- Job: keeps a row of 4 mm balls in a slider's side while the slider is off its rail.
- Datum: slider middle; y from the centreline, all at one height.
- Ball centres run at y = 20.9, so the balls reach 22.9. In normal running they must not touch the part.
- The rail has a relief behind the balls, 1 mm wide and open to y = 23.7. The part travels along it without touching.
- Plastic end caps finish 34 mm either side of the middle. Each has a slot in its outer face, 0.8 wide and 0.65 deep, running inward to y = 18.8, with a pocket at its end, 0.8 long in y, going 1.8 deeper.
- A flat wiper is screwed over each slot afterwards.
- Balls are pushed in past the part at assembly, and it must spring back.
- Grease and some dust. 2,400 a year.

Only 0.8 mm lies between the balls and the bottom of the relief, so a thin round wire is the simplest part that fits. At 0.5 mm, centred at y = 23.3, it clears the balls and the bottom by 0.15 each. It also has 0.25 on each side in the 1 mm relief.

Spring steel lets it bow outward while a ball goes in and then return. Stainless needs no plating, which would be hard to keep even on so thin a wire.

Each end turns through a 0.75 mm radius into a leg 4.1 mm long, then into a 1.8 mm hook that points back toward the slider. The hooks drop into the pockets and stop the wire from pulling out sideways. The legs lie below the cap's face, so the wiper goes on flat and locks them in. It is bent in one plane from a single length.

The hooks must also keep the wire off the balls in running. In a 0.8 mm pocket each has 0.15 mm of play either way. With 4 mm legs only 0.05 would lie between the wire and the balls, so the hooks would let it shift 0.1 too far. The 4.1 mm legs set it midway between the balls and the bottom of the relief, but that play would still use up the whole 0.15 on either side. So the end cap's designer is asked to shrink the pockets to 0.6 mm in y, from 18.9 to 19.5, which leaves each hook 0.05 either way. The wire then stays at least 0.1 clear of both the balls and the bottom of the relief. Until the pockets are changed, it can still just touch the balls in running, so they must shrink before the wire is used.

The model, in CadQuery:

```python
"""Retaining wire."""

import cadquery as cq

block_length = 51
cap_length = 8.5
seal_x = block_length / 2 + cap_length
wire_d = 0.5
wire_bend_r = 0.75
wire_leg = 4.1  # sets the back midway between the balls and the bottom of the relief
wire_hook = 1.8
wire_slot_depth = 0.65

wire_half = seal_x - wire_slot_depth + wire_d / 2


def make_retaining_wire():
    """Its back lies on the x axis, which is 23.3 out from the slider's centreline; its legs point to -y, toward that line, and end in hooks."""
    path = (
        cq.Workplane("XY")
        .moveTo(wire_half - wire_hook, -wire_leg)
        .lineTo(wire_half - wire_bend_r, -wire_leg)
        .tangentArcPoint((wire_bend_r, wire_bend_r))
        .lineTo(wire_half, -wire_bend_r)
        .tangentArcPoint((-wire_bend_r, wire_bend_r))
        .lineTo(-wire_half + wire_bend_r, 0)
        .tangentArcPoint((-wire_bend_r, -wire_bend_r))
        .lineTo(-wire_half, -wire_leg + wire_bend_r)
        .tangentArcPoint((wire_bend_r, -wire_bend_r))
        .lineTo(-wire_half + wire_hook, -wire_leg)
        .wire()
    )
    return (
        cq.Workplane("YZ", origin=(wire_half - wire_hook, -wire_leg, 0))
        .circle(wire_d / 2)
        .sweep(path)
    )


result = make_retaining_wire()
```
